The drone's camera stands on a removable carrier on the bay floor. At each end of the carrier we need a piece on the bay wall that guides it down and keeps it there: 300 a year.

Datum: the camera's axis at floor level, x toward the wall, in mm.

- The plywood wall is 3 thick, with its face at x 108. It has a slot 12.2 wide and 8.2 high, centred 16 above the floor.
- The carrier's end is 23.4 wide and reaches x 101.8. It carries a sprung hook, 20 wide, whose barb reaches x 103.3 and has its flat top 27.3 above the floor. A finger pull above the hook springs it back toward the camera.
- The carrier is lowered from above, often by feel.

Camera and carrier push up with about 15 N at each end in rough air. Sideways play should stay under 0.8 mm in all.

The guide is a channel that stands against the wall. Its two lips are 24 mm apart, which leaves the carrier 0.3 mm on each side, and their upright inner edges are chamfered where they face the camera. That doesn't guide a carrier that comes from above: it would land on square top edges if it were more than 0.3 mm off sideways or 0.1 mm off toward the wall. So the top inner edges of both lips and of the front wall have a chamfer 1 mm wide and 2 mm high, which runs on through the corners between them. It catches a carrier that is up to 1.3 mm off sideways and 1.1 mm off toward the wall.

The front wall is 1.5 mm thick, with its face at x 101.9. A window in it, 20.8 mm wide, ends 27.7 mm above the floor. The barb springs into the window 1.4 mm deep, and its flat top then has 0.4 mm of play under the upper edge. Above that edge 4.3 mm of wall remains. The chamfer leaves the lower 2.3 mm of it at full thickness and tapers the rest to 0.5 mm. That is still ample: 15 N spread over the window's 20.8 mm bends it with about 13 MPa, and PA12 bears some 45 MPa.

A 12 x 8 mm tenon fills the slot in the plywood, so the upward pull bears on wood and not on glue alone.

I print it in PA12, which gives lips, window and tenon in one piece. The body between front and back walls is hollow and open at top and bottom. That saves weight, and the powder falls out.

CAD program (build123d, mm):

```python
"""Carrier guide. It lies against the bay wall, with x pointing at the wall."""

import math
from build123d import *

BAY_X = 108
PLY = 3
GUIDE_X = 101
GUIDE_W = 24
GUIDE_H = 32
CARRIER_HOOK = (2.4, 20)
GUIDE_TENON = (12, 8, 16)
LEAD_IN = (1, 2)  # width and height of the chamfer at the top


def contour(corners, inset=0.0):
    """A face through corners (x, y) or (x, y, radius), drawn in by inset."""
    if sum(a[0] * b[1] - a[1] * b[0] for a, b in zip(corners, [*corners[1:], corners[0]])) < 0:
        corners = corners[::-1]
    points, runs = [Vector(*c[:2]) for c in corners], []
    for k, corner in enumerate(corners):
        a, b = (points[k] - points[k - 1]).normalized(), (points[(k + 1) % len(points)] - points[k]).normalized()
        turn, radius = math.atan2(a.cross(b).Z, a.dot(b)), (*corner, 0)[2]
        inward = Vector(0, 0, 1).cross(a + b).normalized()
        p, reach = points[k] + inward * (inset / math.cos(turn / 2)), radius * abs(math.tan(turn / 2))
        runs.append([p - a * reach, p + inward * math.copysign(radius / math.cos(turn / 2) - radius, turn), p + b * reach] if reach > 1e-3 else [p])
    edges = []
    for run, following in zip(runs, runs[1:] + runs[:1]):
        edges += [Edge.make_three_point_arc(*run)] if len(run) > 1 else []
        edges += [Edge.make_line(run[-1], following[0])] if (run[-1] - following[0]).length > 1e-5 else []
    return Face(Wire(edges))


def symmetric(side):
    """Corners of a right half, and their mirror."""
    return [*side, *((-c[0], *c[1:]) for c in side[::-1] if c[0])]


def block(x0, x1, y0, y1, z0, z1, at=Location()):
    return at * Solid.make_box(abs(x1 - x0), abs(y1 - y0), abs(z1 - z0), Plane((min(x0, x1), min(y0, y1), min(z0, z1))))


def flat(*solids):
    return [s for item in solids for s in (item if isinstance(item, list) else [item])]


def join(*solids):
    for solid in flat(*solids):
        add(solid)


def cut(*solids):
    for solid in flat(*solids):
        add(solid, mode=Mode.SUBTRACT)


def prism(corners, plane, length, start=0.0):
    return Solid.extrude(plane.offset(start) * contour(corners), plane.z_dir * length)


half = GUIDE_W / 2
with BuildPart() as guide:
    join(prism(symmetric([(half + 2, BAY_X), (half + 2, GUIDE_X - 4), (half + 0.8, GUIDE_X - 4), (half, GUIDE_X - 3), (half, GUIDE_X + 0.9)]),
               Plane.XY.rotated((0, 0, -90)), GUIDE_H))
    cut(block(GUIDE_X + 2.4, BAY_X - 1.2, -half, half, -1, GUIDE_H + 1),
        block(GUIDE_X - 1, GUIDE_X + 4, -CARRIER_HOOK[1] / 2 - 0.4, CARRIER_HOOK[1] / 2 + 0.4, GUIDE_H - 12, GUIDE_H - 4.3))
    # The channel widens at the top, toward both lips and the front wall, to lead the carrier in. Both slopes run on above the guide.
    wide, high = LEAD_IN
    face, low, top = GUIDE_X + 0.9, GUIDE_H - high, GUIDE_H + high
    between_lips = prism(symmetric([(half + 2 * wide, top), (half, low)]), Plane.YZ, 10, GUIDE_X - 5)
    before_wall = prism([(GUIDE_X - 6, low), (face, low), (face + 2 * wide, top), (GUIDE_X - 6, top)], Plane.XZ, 40, -20)
    cut(between_lips.intersect(before_wall).solids())
    w, h, z = GUIDE_TENON
    join(block(BAY_X, BAY_X + PLY, -w / 2, w / 2, z - h / 2, z + h / 2))

result = guide.part
```
